- Fixed block that holds three flexure guides at right angles in a small scanner, so the drives can be tried before they go into the body.
- Datum: the corner where the three guide faces meet; x, y, z run into the block.
- Each guide has a tongue of 10.48 × 4.98 mm, corners about R1.6, 1 mm high; the guide must stay 0.4 mm off the block. Tongue centres: (10, 0, 6.85), (6.85, 10, 0), (0, 6.85, 10); their long sides run along z, x and y in that order. Two M2 screws each, 5.7 mm apart along the tongue, reach 4.4 mm past its end.
- Body: flat face at z = 16.6. M2 screws at (2.5, 6.85) and (11, 10.6) enter 3.7 mm; 2 mm dowels, 6 mm long, at (11, 3.1) and (2.5, 11.3). Its side walls stand at x = 13.9 and y = 18.1.
- Six 0.7 mm leads cross under that face along y, near x = 6.75.
- An earth tag 0.5 mm thick needs an M2 × 6 screw.
- Load 15 N per guide. 100 a year.

Three guides must stand square to each other, and one solid block gives that without adjustment. It measures 13.5 × 13.5 × 16.6 mm and is milled from 6061 aluminium, left bare so that it earths the guides.

Each guide face has a pocket of 10.5 × 5 mm, 0.6 mm deep. The 1 mm tongue rests on its floor, which leaves the 0.4 mm gap, and its sides locate it with 0.02 mm of play. The screws then only clamp.

The three pockets are turned alike about the corner. Their M2 holes go 5.2 mm below the pocket floors and pass each other with about 3 mm between them.

On the body's side two dowels sit in holes 3 mm deep, nearly on a diagonal, with two M2 threads 4.4 mm deep beside them. A groove 4 mm wide and 3 mm deep lets the six leads through under the body. The earth tag's thread is in the far y face.

The model, in FreeCAD:

```python
"""Scanner frame. The three guides sit in its pockets, so that the whole drive is built and tried in the open before it goes into the body.
Drawn from the scanner's origin, with the brief's axes: the corner where the three guide faces meet lies at (18.4, 18.4, 18.4)."""

import FreeCAD as App
import Part
from FreeCAD import Vector

m2 = 2
cube = 40
drive_at, drive_along, drive_across = 25.9, 17, 9.9  # middle of the piezo stack that drives each guide
cavity_floor = 35
amp_h = 12
flexure_from = 3.3
flexure_w = 4.8
tongue_at, tongue_size, tongue_r, tongue_h, tongue_in, tongue_pitch = (8.25, 2.5), (10.5, 5), 1.6, 1, 0.6, 5.7
m2_bore_depth = 2.2
flexure_screw_len = 8
frame_screws, frame_dowels, frame_screw_len, frame_bore_depth = [(20.9, 25.25), (29.4, 29)], [(29.4, 21.5), (20.9, 29.7)], 6, 2.7
frame_dowel_d, frame_dowel_len, frame_way_at, frame_way_w, frame_way_depth = 2, 6, 25.15, 4, 3
tag_at = (25.25, 22.5)
DRIVES = [App.Placement(z * drive_at + x * drive_along + z.cross(x) * -drive_across, App.Rotation(x, z.cross(x), z, "ZXY"))
          for z, x in ((Vector(1, 0, 0), Vector(0, 0, 1)), (Vector(0, 1, 0), Vector(1, 0, 0)), (Vector(0, 0, 1), Vector(0, 1, 0)))]
flexure_to = flexure_from + flexure_w
frame_from, frame_to = drive_across + flexure_to + tongue_h - tongue_in, drive_at + amp_h / 2
tongue_screws = [(tongue_at[0] + s * tongue_pitch / 2, tongue_at[1]) for s in (-1, 1)]
tongue_thread = flexure_from + m2_bore_depth + flexure_screw_len + 0.8
frame_thread = frame_screw_len - (cube - frame_bore_depth - cavity_floor) + 0.7

tongue = Part.makeBox(tongue_size[0], tongue_h, tongue_size[1],
                      Vector(tongue_at[0] - tongue_size[0] / 2, -flexure_to - tongue_h, tongue_at[1] - tongue_size[1] / 2))
tongue = tongue.makeFillet(tongue_r, [e for e in tongue.Edges if e.BoundBox.YLength > tongue_h / 2])
size = frame_to - frame_from

frame = Part.makeBox(size, size, cavity_floor - frame_from, Vector(frame_from, frame_from, frame_from))
for drive in DRIVES:
    frame = frame.cut(tongue.transformed(drive.toMatrix()))
    for x, z in tongue_screws:
        thread = Part.makeCylinder(m2 / 2, tongue_thread, Vector(x, 0, z), Vector(0, -1, 0))
        frame = frame.cut(thread.transformed(drive.toMatrix()))
frame = frame.cut(Part.makeBox(frame_way_w, size, frame_way_depth,       # way for the leads
                               Vector(frame_way_at - frame_way_w / 2, frame_from, cavity_floor - frame_way_depth)))
for x, y in frame_screws:
    frame = frame.cut(Part.makeCylinder(m2 / 2, frame_thread, Vector(x, y, cavity_floor), Vector(0, 0, -1)))
for x, y in frame_dowels:
    frame = frame.cut(Part.makeCylinder(frame_dowel_d / 2, frame_dowel_len / 2, Vector(x, y, cavity_floor), Vector(0, 0, -1)))
frame = frame.cut(Part.makeCylinder(m2 / 2, frame_screw_len + 0.2, Vector(tag_at[0], frame_to, tag_at[1]), Vector(0, -1, 0)))

result = frame.removeSplitter()
Part.show(result)
```
